A rail cart's box beams need side walls, each made as two halves that meet at the cart's middle; 400 halves a year. Measured from that middle and from the axle's height, the deck's underside is 340 up, the axle is at 1300, and the end plate's inner face is at 1775, where the wall may reach 38 below the axle. The rail top is 150 below the axle and needs 40 mm free. The axle is laid in from below with its bearing cover, 158 across, which ends up partly within the wall's thickness. A pad 20 thick is fixed to the wall there, and four M16 bolts at 105 either side and 60 above and below the axle reach up to 8 mm past it. The wall takes up to 33 kN from the bearing, 19 kN m at the middle and 4.9 kN m over the axle. The cutting table takes 3000 x 1500.

The full wall would be 3550 long, so the table alone asks for halves, butt-welded at the middle. I cut them by laser from 10 mm S235. The depth is 440, which leaves 50 mm over the rail. Taken alone, without deck or sole, that section has a modulus of 10 x 440² / 6 = 323,000 mm³, so 19 kN m gives 59 MPa.

A slot 170 wide, round at the top and open below, lets axle and cover in with 6 mm each side. Above it 255 mm of plate is left: 4.9 kN m over 108,000 mm³ is 45 MPa. The four holes are 18 mm, so that the tap can run out and the bolts' tips stand free.

Toward the end the lower edge rises at 28 degrees to the end plate's depth, with a radius of 80 where the slope begins.

CAD program (OpenSCAD, mm):

```openscad
// Beam web. Half of one side of a box beam, from the cart's middle to an end plate; y counts from the axle.

$fn = 96;

RAIL_H = 90;
PLATE = 10;
DECK_H = 500;
DECK_TOP = RAIL_H + DECK_H;
UNDER = DECK_TOP - PLATE;
END_Y = 1785; // outer face of an end plate
BEAM_END = END_Y - PLATE;
END_DEEP = 378;
CLEARANCE = 50; // above the rail top
BEAM_DEEP = UNDER - RAIL_H - CLEARANCE;
NOSE_ANGLE = 28;
NOSE_R = 80;
WHEELBASE = 2600;
TREAD_D = 300;
AXLE_Y = WHEELBASE / 2;
AXLE_Z = RAIL_H + TREAD_D / 2;
BOLT_PITCH = [210, 120];
BOLTS = [for (c = [[1, 1], [-1, 1], [-1, -1], [1, -1]]) [c.x * BOLT_PITCH.x / 2, c.y * BOLT_PITCH.y / 2]];
WEB_SLOT = 170;

top = UNDER - AXLE_Z;
nose = (BEAM_DEEP - END_DEEP) / tan(NOSE_ANGLE);

module outline() {
    steps = 8;
    centre = [BEAM_END - nose - NOSE_R * tan(NOSE_ANGLE / 2), top - BEAM_DEEP + NOSE_R];
    polygon(concat(
        [[0, top - BEAM_DEEP]],
        [for (i = [0:steps]) let (a = NOSE_ANGLE * i / steps) centre + NOSE_R * [sin(a), -cos(a)]],
        [[BEAM_END, top - END_DEEP], [BEAM_END, top], [0, top]]
    ));
}

linear_extrude(PLATE)
    difference() {
        outline();
        translate([AXLE_Y, 0]) {
            circle(d = WEB_SLOT);
            translate([-WEB_SLOT / 2, -TREAD_D])
                square([WEB_SLOT, TREAD_D]);
            // the tap runs out here
            for (p = BOLTS)
                translate(p)
                    circle(d = 18);
        }
    }
```
